A sensor's type and wiring have to stay readable on its round metal barrel for years.

- Surface: a plain cylinder 16.6 mm across. Measured from the barrel's rear end, it runs forward 13.8 mm to the end of a thread's run-out.
- Passing parts: mounting nuts of 16.92 mm minor diameter slide over this surface when they are taken off to the rear, and must not catch.
- Surroundings: coolant splash, handling with oily gloves, -25 to +70 °C.
- Fitting: by hand, after the sensor has been tested.
- Quantity: 100,000 a year.

The nuts leave only 0.16 mm a side over the bare barrel, and that settles the thickness. Polyester film 0.1 mm thick brings the diameter to 16.8 mm and leaves 0.06 mm a side. Polyester also withstands water and coolant.

The ends must not overlap: a second layer at the seam would make 16.9 mm there and leave almost nothing. The strip therefore wraps 355 degrees and stops with a gap of about 0.7 mm.

It is 13.5 mm wide, which uses nearly all of the 13.8 mm and keeps 0.3 mm off the run-out when its edge is set flush with the barrel's end. That edge is also the fitter's guide. A plain rectangle is simple to die cut from adhesive film.

CAD program (CadQuery, mm):

```python
"""Label."""

import cadquery as cq

PLAIN_D = 16.6
LABEL_W, LABEL_T, LABEL_WRAP = 13.5, 0.1, 355

label = (
    cq.Workplane("XZ")
    .moveTo(PLAIN_D / 2, 0)
    .rect(LABEL_T, LABEL_W, centered=False)
    .revolve(LABEL_WRAP, (0, 0, 0), (0, 1, 0))
)

result = label
```
